A 44 mm square air cylinder with a 12 mm rod stands on this plate and drives a blade ram downward, pushing the plate up with as much as 553 N. With the rod's axis as origin and z 0 at the top of the upright wall that carries the plate, the wall is 44 mm wide, reaches from y 28 to 40 and has M5 threads at x ±14, y 34; the cylinder's four M4 screws come from above on a 34 mm square. The raised ram's seat lies at z -4 and the rod's shoulder 14 mm below the cylinder's face, while the ram's nose passes at y -23; yearly need, 120.

The heights fix the thickness: the cylinder's face must lie 14 - 4 = 10 mm above the wall. So this is a squared 10 mm plate of 6061, 44 mm wide like wall and cylinder, and 62 mm long. Its front edge at y -22 passes the ram's nose by 1 mm.

It works as a short cantilever. It is weakest at the line of its two wall screws, where their sunk heads leave a section modulus of about 446 mm³: 553 N x 34 mm gives 42 MPa there, so aluminium will do, and it keeps the moving slide light.

The two M5 screws are the harder case. The plate tips about the wall's rear edge, only 6 mm behind them: 553 x 40 / 6 is 3.7 kN, or 1.8 kN each. They therefore go more than 11 mm into the wall. Their heads are sunk. The cylinder's M4 threads are tapped right through, and a 14 mm hole clears the rod.

With the rod's hole alone the plate couldn't be mounted, so the model also cuts six screw holes: two of 5.5 mm at x ±14, y 34, counterbored from above 9.5 mm wide and 5.5 mm deep, and four M4 threads right through at x ±17, y ±17. The threads are drawn as plain 4 mm holes; they are drilled 3.3 mm and tapped.

The model, in CadQuery:

```python
"""Strip cap.

Its origin is the middle of its underside, which lies at y 9 from the rod's axis; z 0 is the top of the wall.
HOLES and TAPS hold its six screw holes; the threads are drawn at their outer diameter.
"""

import cadquery as cq


def about(middle, width):
    return middle - width / 2, middle + width / 2


def mid(limits):
    return sum(limits) / 2


# limits and places along the machine's y
STRIP_WALL_Y = (-128, -116)
STRIP_CAP_Y = (-178, -116)
CUTTER_Y = -156
ORIGIN_Y = mid(STRIP_CAP_Y)

WIDE = 44
LONG = STRIP_CAP_Y[1] - STRIP_CAP_Y[0]
THICK = 10
CUTTER_ROD = 12
WALL_HOLE, HEAD_HOLE = 5.5, (9.5, 5.5)  # for M5 screws; diameter and depth of the counterbore

# screws into the wall, their heads sunk from above
HOLES = [(x, mid(STRIP_WALL_Y) - ORIGIN_Y) for x in about(0, 28)]
# M4 threads for the cylinder's screws, right through
TAPS = [(x, y - ORIGIN_Y) for x in about(0, 34) for y in about(CUTTER_Y, 34)]

result = (
    cq.Workplane("XY")
    .box(WIDE, LONG, THICK, centered=(True, True, False))
    .faces(">Z")
    .workplane(origin=(0, 0, THICK))
    .pushPoints([(0, CUTTER_Y - ORIGIN_Y)])
    .hole(CUTTER_ROD + 2)
    .pushPoints(HOLES)
    .cboreHole(WALL_HOLE, *HEAD_HOLE)
    .pushPoints(TAPS)
    .hole(4)
)
```
